Pressed on the motor of a small toy, this part drives the first gear wheel at 24:1 and must keep the gears from turning back when the current is off. The motor's shaft is 2 mm thick and reaches 9.4 mm from its front face, through a boss 1.7 mm high; it turns at up to about 6,100 rpm and stalls at 1.4 mN m. The wheel has 24 straight teeth of module 0.5 and 20°, with its axis square to the shaft, 8.5 mm from it and 9.3 mm ahead of the motor's face. Maker's limit: no unscrewing moulds; 100,000 a year, greased.

A ratio of 24:1 on 24 teeth means a single thread. The wheel's pitch radius is 6 mm, so 2.5 mm remains for the worm. The lead of 1.57 mm on a 5 mm pitch diameter gives 5.7°, shallow enough for friction to hold the wheel.

It is moulded in acetal, in two halves parted along the axis, with a pin for the bore. That avoids an unscrewing mould.

The worm is 9.5 mm long. Placed 0.6 mm clear of the motor's boss, it takes 7.1 mm of shaft and runs 2.5 mm past the wheel's axis, where tooth contact needs about 1.4 mm.

The bore is 1.97 mm, with three small crush ribs that grip the 2 mm shaft without a tight bore tolerance. Some 0.9 mm of wall remains under the thread. A lead-in helps the shaft enter.

The ribs' square section (`CRUSH_RIB`) is 0.6 mm and ends 1.73 mm from the axis, inside that wall. A section of 0.8 mm would reach 2.01 mm: three ridges would stand 0.11 mm out of the groove's floor, use up the 0.1 mm of clearance over the wheel's tips and rub on them, and the ribs would stand no further into the bore.

The part in build123d (millimetres):

```python
"""Worm. Right-hand, single start; the groove passes +x at z = 0.

z = 0 is the end toward the motor, 2.3 mm ahead of the motor's front face; z runs away from the motor."""

import math
from build123d import *

DRAFT = 0.6  # degrees, where a call gives none; all calls here give 0
GRIP = 0.03  # interference of push fits, besides their ribs or knurl
CRUSH, CRUSH_RIB = 0.12, 0.6  # how far a crush rib stands into its mate, and its section, which ends inside the wall under the thread
LEAD_IN = 0.3
SINK = 0.5  # how far the crush ribs stop short of the bore's mouth
MOTOR_SHAFT_D = 2
WORM_MODULE = 0.5
WORM_PITCH_D = 5
WORM_L = 9.5
WORM_LEAD = math.pi * WORM_MODULE
PRESSURE_ANGLE = 20
BACKLASH = 0.12


def polar(length, angle, start=(0, 0)):
    return start[0] + length * math.cos(math.radians(angle)), start[1] + length * math.sin(math.radians(angle))


def on(axis, level):
    """The sketch plane across an axis. Sketches lie in (y, z) on x, in (x, z) on y and in (x, y) on z."""
    return {"x": Plane.YZ.offset(level), "y": Plane.XZ.offset(-level), "z": Plane.XY.offset(level)}[axis]


def rect(u0, u1, v0, v1, radius=0):
    with BuildSketch() as sketch:
        with Locations(((u0 + u1) / 2, (v0 + v1) / 2)):
            Rectangle(abs(u1 - u0), abs(v1 - v0))
        if radius:
            fillet(sketch.vertices(), radius)
    return sketch.sketch


def oblong(centre, width, height, angle=0, radius=0):
    return rect(-width / 2, width / 2, -height / 2, height / 2, radius).moved(Location((*centre, 0), angle))


def disc(centre, diameter):
    with BuildSketch() as sketch:
        with Locations(tuple(centre)):
            Circle(diameter / 2)
    return sketch.sketch


def outline(*corners, radius=0):
    with BuildSketch() as sketch:
        with BuildLine():
            Polyline(*corners, close=True)
        make_face()
        if radius:
            fillet(sketch.vertices(), radius)
    return sketch.sketch


def pad(sketch, axis, start, end, draft_angle=DRAFT, mode=Mode.ADD):
    """Extrudes a sketch along an axis. It has its size at the start, and narrows toward the end by the draft."""
    way, base = Vector(*(float(axis == name) for name in "xyz")) * math.copysign(1, end - start), on(axis, start)
    with BuildPart() as feature:
        extrude(base * sketch, abs(end - start), dir=way)
        if draft_angle:
            draft([f for f in feature.faces() if abs(f.normal_at().dot(way)) < 0.5], Plane(base.origin, z_dir=way), draft_angle)
    add(feature.part, mode=mode)


def blend(axis, *sections, mode=Mode.ADD):
    """A ruled loft through (level, sketch) pairs, whose flat faces are true planes."""
    with BuildPart() as feature:
        loft([(on(axis, level) * sketch).face() for level, sketch in sections], ruled=True)
    faces = [Face(Wire.make_polygon([e @ 0 for e in f.outer_wire().order_edges()])) if f.geom_type == GeomType.BSPLINE and f.is_planar else f for f in feature.faces()]
    add(Solid(Shell(faces)).fix(), mode=mode)


def hole(centre, diameter, axis, start, end, draft_angle=0):
    """A cored hole with a lead-in at its start."""
    step, narrowing = math.copysign(LEAD_IN, end - start), 2 * abs(end - start) * math.tan(math.radians(draft_angle))
    blend(axis, (start, disc(centre, diameter + 2 * LEAD_IN)), (start + step, disc(centre, diameter)), (end, disc(centre, diameter - narrowing)), mode=Mode.SUBTRACT)


def crush_ribs(centre, across, angles, axis, start, end, draft_angle=0, way=1):
    """Sharp ribs on a peg (way = 1) or in a socket (way = -1), which a mate of the size across flattens. They are drawn as moulded."""
    for angle in angles:
        pad(oblong(polar(across / 2 + way * (CRUSH - CRUSH_RIB / math.sqrt(2)), angle, centre), CRUSH_RIB, CRUSH_RIB, angle + 45), axis, start, end, draft_angle)


tip_r, root_r = WORM_PITCH_D / 2 + WORM_MODULE, WORM_PITCH_D / 2 - 1.2 * WORM_MODULE
half = [WORM_LEAD / 4 + (r - WORM_PITCH_D / 2) * math.tan(math.radians(PRESSURE_ANGLE)) + BACKLASH / 4 for r in (root_r, tip_r + 0.1)]
with BuildPart() as turn:
    with BuildLine():
        path = Helix(WORM_LEAD, WORM_LEAD, WORM_PITCH_D / 2)
    sweep(Plane.XZ * outline((root_r, -half[0]), (tip_r + 0.1, -half[1]), (tip_r + 0.1, half[1]), (root_r, half[0])), path, is_frenet=True)
with BuildPart() as worm:
    pad(disc((0, 0), 2 * tip_r), "z", 0, WORM_L, 0)
    for k in range(-1, math.ceil(WORM_L / WORM_LEAD) + 1):
        add(turn.part.moved(Location((0, 0, k * WORM_LEAD))), mode=Mode.SUBTRACT, clean=False)
    hole((0, 0), MOTOR_SHAFT_D - GRIP, "z", 0, WORM_L)
    crush_ribs((0, 0), MOTOR_SHAFT_D, (0, 120, 240), "z", WORM_L, SINK, 0, -1)

result = worm.part
```
